Eight wheel bogies on a toy tracked racer each rock by 15° either way on a pivot, which makes 240,000 pivots a year. From the inner face of the bogie's inner beam, that beam fills 0 to 3.8 mm and its outer beam 20 to 23.8 mm; both have cross-shaped holes 4.76 mm across with 1.8 mm arms and a recess of 6.2 by 0.8 mm in each face, while a spacer at 4 to 11.8 mm and the suspension arm at 12 to 19.8 mm have 4.9 mm round holes. The pivot goes in from the inner side, may not stand out at either face, and must take the racer's full 8.8 N on one bogie after a fall.

Both beams must rock together while the arm stays put. A cross-shaped shaft does this alone: it locks in the two cross holes and turns in the arm's round one. Acetal runs dry there.

With 8.8 N at the arm's middle, 14 mm from one support and 6 mm from the other, bending is 8.8 × 14 × 6 / 20 = 37 N·mm. Over a section modulus of 7.2 mm³ that is 5 N/mm², which leaves room for the shock of landing.

A head of 5.9 by 0.8 mm sinks into the inner beam's recess and stops the shaft from working outward. The whole piece is 23.3 mm long. Its plain end is tapered to find the outer beam, and 0.5 mm short so that the gate mark stays below the face. It is moulded lying in the parting face.

The model, in build123d:

```python
"""Head axle 3.

It lies along z, head up: the inner face of the inner beam is at z = 11.9, and the outer beam lies toward -z.
"""

from functools import cache
from build123d import *

GRID = 8
RECESS_H = 0.8
AXLE_D = 4.8
AXLE = (AXLE_D, 1.84)
COLLAR_D = 5.9
GATE_ROOM = 0.5  # the axle is short by this at its gate, so that the vestige stays below the outer beam's face
END_PLAY = 0.1  # by which each face stays inside its cell of the grid
HIGH = (Align.CENTER, Align.CENTER, Align.MAX)


@cache
def cross(size):
    """The section of a cross axle, or of its hole."""
    diameter, arm = size
    with BuildSketch() as section:
        Rectangle(diameter, arm)
        Rectangle(arm, diameter)
        Circle(diameter / 2, mode=Mode.INTERSECT)
    return section.sketch


@cache
def cross_bar(size, length):
    with BuildPart() as bar:
        extrude(cross(size), length / 2, both=True)
    return bar.part


def turned_part(profile):
    """A round solid about z from a profile of (radius, z). A third number is the radius with which that corner is rounded."""
    with BuildPart() as solid:
        with BuildSketch(Plane.XZ) as section:
            Polygon(*(corner[:2] for corner in profile), align=None)
            for r, z, blend in (corner for corner in profile if corner[2:]):
                fillet(section.vertices().sort_by_distance((r, z, 0))[0], blend)
        revolve(axis=Axis.Z)
    return solid.part


def axle(holes):
    top = GRID * holes / 2 - END_PLAY
    foot = GATE_ROOM - top
    with BuildPart() as part:
        add(cross_bar(AXLE, 2 * top))
        add(turned_part([(0, foot), (2, foot), (3, foot + 1), (3, top - 1), (2, top), (0, top)]), mode=Mode.INTERSECT)  # lead-in
    return part.part


with BuildPart() as part:
    add(axle(3))
    with Locations((0, 0, 1.5 * GRID - END_PLAY)):
        Cylinder(COLLAR_D / 2, RECESS_H, align=HIGH)

result = part.part
```
